Design the long member of a robot's forearm, between a sleeve at the elbow and a plug at the wrist. Measure from its elbow end.

- Elbow sleeve: bore 99.1 mm, covers the first 66 mm. It has a 6 mm dowel hole at 54 mm.
- Wrist plug: 94.9 mm in diameter and 40 mm long. Its shoulder, 100 mm in diameter, stands at 470 mm and should meet your part flush. Its 6 mm dowel hole is at 458 mm.
- Both dowels lie on the same side; they set the wrist parallel to the elbow.
- Two hose holders clamp round a 100 mm diameter at 96 and 436 mm.

The worst stop bends it with 250 N m at the sleeve's mouth and twists it with 60 N m. In normal work the wrist end carries 270 N. Wires pass inside. It stays in view and is wiped clean. Both connections are permanent. 200 a year.

Bending and twisting together call for a closed round section, and the clamps and the wrist shoulder set it at 100 mm. The piece is 6061-T6 tube, 100 mm outside with a 3 mm wall and 470 mm long.

Only the ends are machined. The elbow end is turned to 99 mm over 66.5 mm and the wrist end bored to 95 mm over 40.5 mm. Each leaves 0.1 mm of play for adhesive and a wall of 2.5 mm. The extra 0.5 mm keeps the steps clear of the sleeve and the plug.

The weakest loaded section is the turned end, 99 over 94 mm, with 17,800 mm³: 250,000 / 17,800 = 14 MPa, before the dowel hole. Over the 364 mm between the seats, 270 N bends it by about 0.06 mm.

Both 6 mm holes are reamed in one jig, because their common angle decides whether the wrist is parallel. The tube stays bare, and its smooth surface wipes clean.

The part in OpenSCAD (millimetres):

```openscad
// Forearm tube.

$fn = 192;

FOREARM = 805;
ELBOW_LONG = 225;
FORE_TUBE = 100;
FORE_WALL = 3;
FORE_END = 99;
FORE_BORE = 95;
TUBE_SEAT = 14;
LINK_PIN = 6;
LINK_PIN_AT = 12;
FORE_CONE_L = 80;
WRIST_COLLAR = 10;
WRIST_PLUG = 40;
SMALL_PORT_L = 86;
CHAMFER = 0.4;

FORE_TUBE_L = FOREARM - ELBOW_LONG - TUBE_SEAT - SMALL_PORT_L - WRIST_COLLAR;
LAP = FORE_CONE_L - TUBE_SEAT;  // how far the tube lies in its cone

bore = FORE_TUBE - 2 * FORE_WALL;
low = LAP + 0.5;
high = FORE_TUBE_L - WRIST_PLUG - 0.5;
eps = 0.01;

module fore_tube_profile() {
    polygon([
        [bore / 2, 0],
        [FORE_END / 2 - CHAMFER, 0],
        [FORE_END / 2, CHAMFER],
        [FORE_END / 2, low],
        [FORE_TUBE / 2, low],
        [FORE_TUBE / 2, FORE_TUBE_L],
        [FORE_BORE / 2 + CHAMFER, FORE_TUBE_L],
        [FORE_BORE / 2, FORE_TUBE_L - CHAMFER],
        [FORE_BORE / 2, high],
        [bore / 2, high]
    ]);
}

module link_pin_bore(outer, inner, z) {
    translate([outer / 2 + eps, 0, z])
        rotate([0, -90, 0])
            cylinder(d = LINK_PIN, h = (outer - inner) / 2 + 0.5 + eps);
}

difference() {
    rotate_extrude() fore_tube_profile();
    link_pin_bore(FORE_END, bore, LAP - LINK_PIN_AT);
    link_pin_bore(FORE_TUBE, FORE_BORE, FORE_TUBE_L - LINK_PIN_AT);
}
```
